This part turns on a robot's base and carries its shoulder. From the swivel axis and deck face: the swivel reducer's motor seat enters from below, its flange face 151 up with sixteen M10 on a 220 circle, a 200 mm spigot 16 long and a 180 neck up to 215, where a motor 130 square stands to 405; the shoulder axis is 150 forward and 505 up, with a reducer (202 spigot, sixteen M10 on 220) at y -72 and its motor (110 spigot, four M8 on 145) at y 16, a 50 x 72 seal between. A seal wipes its underside 188 up at 390 diameter, cables drop through at 152 radius behind, a stop post meets it between radii 199 and 244, and the arm strikes two M8-stud buffers, 32 x 50, 178 from the shoulder axis at y -133, 1° past -110° and +155°. Blows reach 40 kN, shoulder torque 3,200 N m; coolant drips in; 1,200 a year.

Two reducers at right angles must stay true to each other under 3,200 N m, so one stiff casting joins them. Iron in sand suits that, with cores for the hollow column and for the grease room behind the shoulder reducer.

A disc of 396 mm closes the base from above. From it a column, 114 x 198 near its foot, rises in front of the swivel motor and narrows toward the shoulder hub. Two ribs 16 thick, thinned to 6 where they pass the motor, tie it to the disc.

Coolant that falls round the motor must not stand there. A gutter lies 5 mm below the motor's face, and two windows of 30 x 14 let it run out over the disc.

A dog 54 wide reaches out to 210 mm and meets the stop post. A lug under the hub carries the two shoulder buffers. By estimate a full-speed blow brings it to about 207 N/mm², so it bears one crash and is then inspected.

Both reducer seats are milled; the screw holes are drilled in jigs.

The part in FreeCAD (millimetres):

```python
"""Turning head."""

import math
import FreeCAD as App
import Part
from FreeCAD import Vector

SHOULDER_OUT = 150
SHOULDER_UP = 505
TRAVEL = {"shoulder": (-110, 155)}
OVERRUN = 1  # degrees from a limit of swivel, shoulder or elbow to its buffer
BASE = App.Placement()
STOCK = 3  # machining allowance on castings
PITCH = {3: 0.5, 4: 0.7, 5: 0.8, 6: 1, 8: 1.25, 10: 1.5, 12: 1.75, 16: 2}
WAYS = {"+X": (1, 0, 0), "-X": (-1, 0, 0), "+Y": (0, 1, 0), "-Y": (0, -1, 0), "+Z": (0, 0, 1), "-Z": (0, 0, -1)}


def side(way, x=0, y=0, z=0):
    """A place at x, y, z whose z points that way. Its x is the piece's x, or the piece's y if it looks along x."""
    x_dir = Vector(0, 1, 0) if "X" in way else Vector(1, 0, 0)
    z_dir = Vector(*WAYS[way])
    return App.Placement(Vector(x, y, z), App.Rotation(x_dir, z_dir.cross(x_dir), z_dir, "ZXY"))


def pos(x, y, z=0):
    return App.Placement(Vector(x, y, z), App.Rotation())


def rot(axis, angle):
    return App.Placement(Vector(0, 0, 0), App.Rotation(Vector(*WAYS[axis]), angle))


def up(z):
    return pos(0, 0, z)


def polar(r, angle):
    return r * math.cos(math.radians(angle)), r * math.sin(math.radians(angle))


def circle_of(count, d, first=0):
    return [polar(d / 2, first + 360 * k / count) for k in range(count)]


def corners_of(width, height):
    return [(i * width / 2, j * height / 2) for i, j in ((1, 1), (-1, 1), (-1, -1), (1, -1))]


def pair_of(apart):
    return [(-apart / 2, 0), (apart / 2, 0)]


def corner(points, k):
    """A corner, the ways to the corners before and after it, and half the angle between them."""
    here = Vector(*points[k][:2])
    back, on = [(Vector(*points[(k + step) % len(points)][:2]) - here).normalize() for step in (-1, 1)]
    return here, back, on, math.acos(max(-1, min(1, back.dot(on)))) / 2


def eased(points):
    """Corners (x, y, edge) as (start, middle, end): a positive edge is a chamfer, a negative one a radius with its middle."""
    out = []
    for k, point in enumerate(points):
        edge = point[2] if len(point) > 2 else 0
        here, back, on, half = corner(points, k)
        reach = edge if edge >= 0 else -edge / math.tan(half)
        middle = here + (back + on).normalize() * (edge - edge / math.sin(half)) if edge < 0 else None
        out.append((here + back * reach, middle, here + on * reach))
    return out


def shrunk(points, inset):
    """Corners (x, y, edge) of a convex outline with round corners, moved in on all sides."""
    out = []
    for k, point in enumerate(points):
        here, back, on, half = corner(points, k)
        moved = here + (back + on).normalize() * (inset / math.sin(half))
        out.append((moved.x, moved.y, point[2] + inset))
    return out


def outline(points):
    """A closed wire through corners (x, y, edge)."""
    bends, edges = eased(points), []
    for (start, middle, end), following in zip(bends, bends[1:] + bends[:1]):
        if middle is not None:
            edges.append(Part.Arc(start, middle, end).toShape())
        elif (end - start).Length > 1e-6:
            edges.append(Part.LineSegment(start, end).toShape())
        edges.append(Part.LineSegment(end, following[0]).toShape())
    return Part.Wire(edges)


def contour(points):
    """A face through corners (x, y, edge)."""
    return Part.Face(outline(points))


def radii(profile):
    return [(d / 2, *rest) for d, *rest in profile]


def turn(profile, at=BASE):
    """Revolves corners (diameter, z, edge) about the z of a place."""
    face = contour(radii(profile)).rotated(Vector(0, 0, 0), Vector(1, 0, 0), 90)
    return face.revolve(Vector(0, 0, 0), Vector(0, 0, 1), 360).transformed(at.toMatrix())


def oblong(width, height, radius=0):
    return contour([(x, y, -radius) for x, y in corners_of(width, height)])


def pad(face, at, height):
    return face.extrude(Vector(0, 0, height)).transformed(at.toMatrix())


def block(xs, ys, zs, radius, at=BASE):
    """A box between limits, with all its edges rounded."""
    box = Part.makeBox(xs[1] - xs[0], ys[1] - ys[0], zs[1] - zs[0], Vector(xs[0], ys[0], zs[0]))
    return box.makeFillet(radius, box.Edges).transformed(at.toMatrix())


def flow(rows, draft=0, parting=0, count=24):
    """Lofts rows (z, x0, x1, y0, y1, radius) along z, at even steps on curves that never overshoot. With draft, the sides lean in from y = parting."""
    steps = [math.hypot(b[0] - a[0], max(abs(v - u) for u, v in zip(a[1:5], b[1:5]))) for a, b in zip(rows, rows[1:])]
    rates = [[(v - u) / h for u, v in zip(a, b)] for a, b, h in zip(rows, rows[1:], steps)]
    slopes = [rates[0], *([2 * p * q / (p + q) if p * q > 0 else 0 for p, q in zip(a, b)] for a, b in zip(rates, rates[1:])), rates[-1]]
    sections = []
    for i in range(count):
        s, k = i * sum(steps) / (count - 1), 0
        while k < len(steps) - 1 and s > steps[k]:
            s, k = s - steps[k], k + 1
        t, h = s / steps[k], steps[k]
        z, x0, x1, y0, y1, r = ((1 + 2 * t) * (1 - t) ** 2 * a + t * (1 - t) ** 2 * h * p + t * t * (3 - 2 * t) * b + t * t * (t - 1) * h * q
                                for a, b, p, q in zip(rows[k], rows[k + 1], slopes[k], slopes[k + 1]))
        low, high = (abs(y - parting) * math.tan(math.radians(draft)) for y in (y0, y1))
        right, left = ([(x1, parting)], [(x0, parting)]) if draft else ([], [])
        section = outline([(x0 + low, y0, -r), (x1 - low, y0, -r), *right, (x1 - high, y1, -r), (x0 + high, y1, -r), *left])
        sections.append(section.translated(Vector(0, 0, z)))
    return Part.makeLoft(sections, True, False, False, 8)


def joined(pieces):
    body = pieces[0]
    for piece in pieces[1:]:
        body = body.fuse(piece)
    return body.removeSplitter()


def at_spots(tool, at, spots):
    return Part.makeCompound([tool.transformed((at * pos(x, y)).toMatrix()) for x, y in spots])


def drilled(at, spots, d, depth):
    return at_spots(Part.makeCylinder(d / 2, depth + 1, Vector(0, 0, -depth)), at, spots)


def tapped(at, spots, size, depth):
    core, floor = size - PITCH[size], depth + 2 * PITCH[size]
    tool = turn([(0, 1), (size, 1), (size, -depth), (core, -depth), (core, -floor), (0, -floor - core / 2 / math.tan(math.radians(70)))])
    return at_spots(tool, at, spots)


def bore(at, d, depth, lead=0, over=1):
    mouth = [(d + 2 * lead, over), (d + 2 * lead, 0), (d, -lead)] if lead else [(d, over)]
    return turn([(0, over), *mouth, (d, -depth), (0, -depth)], at)


HOSE = 35  # across the protective hoses
BUFFER = (32, 50, 2)
BUFFER_STUD = (8, 10)


def buffer_hole(at):
    return tapped(at, [(0, 0)], BUFFER_STUD[0], BUFFER_STUD[1] + 2)


MAIN_MOTOR = {"spigot": 110, "nose": 5, "circle": 145, "screw": 8}
MAIN_GEAR = {"flange": 238, "body": 202, "circle": 220, "screws": 16, "screw": 10, "length": 68}
GEAR_SPIGOT = 14
MOTOR_FACE = -88
INPUT_SEAL = (50, 72, 9)
CASE_SPOTS = circle_of(MAIN_GEAR["screws"], MAIN_GEAR["circle"], 180 / MAIN_GEAR["screws"])
PLUG_SPOTS = circle_of(2, 148)


def grease_room(body):
    """The cored room behind a reducer, with the way to the motor."""
    return [(0, 30), (body - 14, 30), (body - 16, -31, -3), (128, -34, -3), (124, -66, -6), (62, -68), (62, MOTOR_FACE - 30), (0, MOTOR_FACE - 30)]


PEDESTAL = 64
PEDESTAL_RECESS = 5
SWIVEL_SEAT = side("-Z", z=PEDESTAL - PEDESTAL_RECESS + MAIN_GEAR["length"])  # the swivel reducer's mounting face
LOOP_RADIUS, HATCH_ANGLE = 152, 175  # the cable loop round the reducer, and where the head's hatch stands over it
DOG_OUT = 210
DOG_WIDTH = 54
ZERO_PIN, SWIVEL_ZERO = 5, DOG_OUT - 6  # at the zero of swivel and shoulder a pin goes through a hole in each link
SEAT_FLANGE, SEAT_SPIGOT, SEAT_NECK = 24, 200, 180
GUTTER, GUTTER_FLOOR, DRAIN = 196, SWIVEL_SEAT.Base.z - MOTOR_FACE - 5, (30, 14)
DISC, DISC_UNDER, DISC_TOP, HEAD_PARTING = 396, 188, 205, -44
HEAD_SOLE = SWIVEL_SEAT * up(-SEAT_FLANGE)
SHOULDER_SEAT = side("-Y", SHOULDER_OUT, -72, SHOULDER_UP)
MOTOR_SEAT = SHOULDER_SEAT * up(MOTOR_FACE) * rot("+X", 180)
COLUMN = [(196, 70, 190, -106, 106, 57), (225, 72, 186, -102, 96, 52), (280, 72, 190, -98, 70, 40), (340, 72, 208, -86, 38, 30), (400, 72, 236, -70, 10, 22),
          (460, 74, 257, -69, -16, 16), (505, 76, 262, -69, -30, 12)]
COLUMN_ROOM = [(150, 128, 170, -60, 60, 18), (215, 126, 168, -62, 60, 18), (255, 88, 168, -82, 62, 28), (300, 86, 180, -80, 42, 24), (340, 86, 192, -70, 22, 18), (372, 92, 200, -58, 2, 14)]
HEAD_RIBS = [(-74, [(-112, 200), (110, 200), (110, 365), (5, 400, -10), (-50, 250, -80), (-112, 222, -10)]), (90, [(-90, 200), (110, 200), (110, 250), (70, 262, -20), (-90, 218, -10)])]
HEAD_CLAMP = pos(-78, -142, 229) * rot("+Z", 35)
HATCH = rot("+Z", HATCH_ANGLE) * pos(LOOP_RADIUS, 0, 232) * rot("+Z", -90)
HATCH_SIZE = (152, 78, 30)
HATCH_OPENING = (130, 56, 16)
HATCH_SPOTS = [(x, way * y) for x, y in ((-54, 31), (-26, 33), (54, 31)) for way in (-1, 1)]
HEAD_PAD = side("+X", 190, 0, 252)
WEB_HALF, STOP_ROOT, STOP_MIDDLE, STOP_DRAFT = 52, 76, 133, 1.5
SHOULDER_STOPS = [pos(SHOULDER_OUT, 0, SHOULDER_UP) * rot("+Y", limit + sense * OVERRUN) * side(way, sense * (WEB_HALF + BUFFER[1]), -STOP_MIDDLE, 178) * rot("+Y", -STOP_DRAFT)
                  for limit, sense, way in zip(TRAVEL["shoulder"], (-1, 1), ("+X", "-X"))]
SHOULDER_ZERO = rot("+Z", 68) * pos(128, 0)  # the lugs on head and arm that stand in line when the arm is upright
HEAD_CUTS = {
    "sole": pad(oblong(250, 250), HEAD_SOLE, STOCK + 1),
    "seat spigot": bore(HEAD_SOLE, SEAT_SPIGOT, 18, 1),
    "seat neck": bore(HEAD_SOLE * up(-18), SEAT_NECK, GUTTER_FLOOR - HEAD_SOLE.Base.z - 17, 1.5),
    "swivel screws": tapped(HEAD_SOLE, CASE_SPOTS, 10, 22),
    "seal track": turn([(DISC - 30, 0), (DISC + 10, 0), (DISC + 10, STOCK + 1), (DISC - 30, STOCK + 1)], side("-Z", z=DISC_UNDER)),
    "hatch screws": tapped(HATCH, HATCH_SPOTS, 4, 9),
    **{f"stop {k}": buffer_hole(at) for k, at in enumerate(SHOULDER_STOPS)},
    "swivel zero": drilled(side("-Z", SWIVEL_ZERO, 0, DISC_UNDER + 2), [(0, 0)], ZERO_PIN, 32),
    "shoulder zero": drilled(SHOULDER_SEAT * SHOULDER_ZERO * up(-4), [(0, 0)], ZERO_PIN, 26),
    "gear face": bore(SHOULDER_SEAT, MAIN_GEAR["flange"] + 14, 0, over=8),
    "gear spigot": bore(SHOULDER_SEAT, MAIN_GEAR["body"], GEAR_SPIGOT + 1, 1),
    "case screws": tapped(SHOULDER_SEAT, CASE_SPOTS, MAIN_GEAR["screw"], 2 * MAIN_GEAR["screw"] + 3),
    "motor screws": tapped(MOTOR_SEAT, circle_of(4, MAIN_MOTOR["circle"], 45), MAIN_MOTOR["screw"], 16),
    "plugs": drilled(MOTOR_SEAT, PLUG_SPOTS, 8, 11),
    "grease ways": drilled(MOTOR_SEAT, PLUG_SPOTS, 8 - PITCH[8], 73),
    "motor face": bore(MOTOR_SEAT, 180, 0, over=STOCK + 1),
    "motor spigot": bore(MOTOR_SEAT, MAIN_MOTOR["spigot"], MAIN_MOTOR["nose"] + 1, 0.5),
    "seal seat": bore(MOTOR_SEAT * up(-MAIN_MOTOR["nose"] - 1), INPUT_SEAL[1], 10, 0.5),
    "pad screws": tapped(HEAD_PAD, pair_of(40), 5, 10),
    "dog holes": tapped(side("+X", DOG_OUT, 0, 206), pair_of(32), 6, 10),
    "hose clamp": tapped(HEAD_CLAMP, pair_of(HOSE + 20), 5, 10),
}


def stop_lug():
    """The lug of the shoulder stops, with draft."""
    height = 75
    root = (STOP_MIDDLE - STOP_ROOT) / math.cos(math.radians(STOP_DRAFT))
    places = [(at * pos(root, way * y, z)).Base for at, way in zip(SHOULDER_STOPS, (1, -1)) for y, z in [(-20, 0), (20, 0), (20, -40)][::way]]
    corners = [(p.x, p.z, -4) for p in places]
    top = outline(shrunk(corners, height * math.tan(math.radians(STOP_DRAFT)))).translated(Vector(0, 0, height))
    return Part.makeLoft([outline(corners), top], True, True).transformed(side("-Y", y=-STOP_ROOT).toMatrix())


def head_outside():
    sole = HEAD_SOLE.Base.z - STOCK
    return joined([
        turn([(0, sole), (242, sole), (244, DISC_UNDER, -12), (DISC - 26, DISC_UNDER), (DISC - 20, DISC_UNDER - STOCK), (DISC, DISC_UNDER - STOCK),
              (DISC, DISC_TOP, -5), (236, DISC_TOP + 5, -14), (214, 232, -5), (0, 232)]),
        flow(COLUMN, draft=STOP_DRAFT, parting=HEAD_PARTING),
        turn([(0, STOCK), (238, STOCK), (240, -28), (239, -37, -8), (180, -48, -10), (174, MOTOR_FACE - STOCK), (0, MOTOR_FACE - STOCK)], SHOULDER_SEAT),
        *[pad(contour(rib), side("-Y", y=y), 16) for y, rib in HEAD_RIBS],
        block((170, DOG_OUT), (-DOG_WIDTH / 2, DOG_WIDTH / 2), (DISC_UNDER + 2, 222), 4),  # dog of the swivel stop
        stop_lug(),
        pad(oblong(*HATCH_SIZE), HATCH * rot("+X", 180), 36),
        block((170, HEAD_PAD.Base.x), (-36, 36), (236, 268), 3),
        block((-34, 41), (-11, 11), (-31, 0), 2, HEAD_CLAMP),
        block((-20, 7), (-9, 9), (-30, -4), 3, SHOULDER_SEAT * SHOULDER_ZERO),
    ])


def head_room():
    return joined([
        turn([(0, 90), (SEAT_NECK - 2 * STOCK, 90), (SEAT_NECK - 2 * STOCK, GUTTER_FLOOR), (GUTTER, GUTTER_FLOOR, -3), (GUTTER, GUTTER_FLOOR + DRAIN[1] + 1, -3), (0, GUTTER_FLOOR + DRAIN[1] + 1)]),
        *[pad(oblong(*DRAIN, 3), side(way, z=GUTTER_FLOOR + DRAIN[1] / 2 - 0.5), DISC / 2 - 50) for way in ("+Y", "-Y")],
        pad(contour([(68, 70, -10), (20, 84, -8), (-20, 84, -8), (-72, 70, -14), (-72, -70, -14), (-20, -84, -8), (20, -84, -8), (68, -70, -10)]), up(GUTTER_FLOOR + 5), 200),
        flow(COLUMN_ROOM, count=16),
        turn(grease_room(MAIN_GEAR["body"]), SHOULDER_SEAT),
        pad(oblong(40, 40, 6), pos(-70, 0, GUTTER_FLOOR + 5), 30),  # the motor's socket passes here on its way in from below
        pad(oblong(*HATCH_OPENING), HATCH * up(-60), 70),
    ])


outside = head_outside()
room = head_room()

result = outside.cut(room).cut(list(HEAD_CUTS.values())).removeSplitter()
Part.show(result)
```
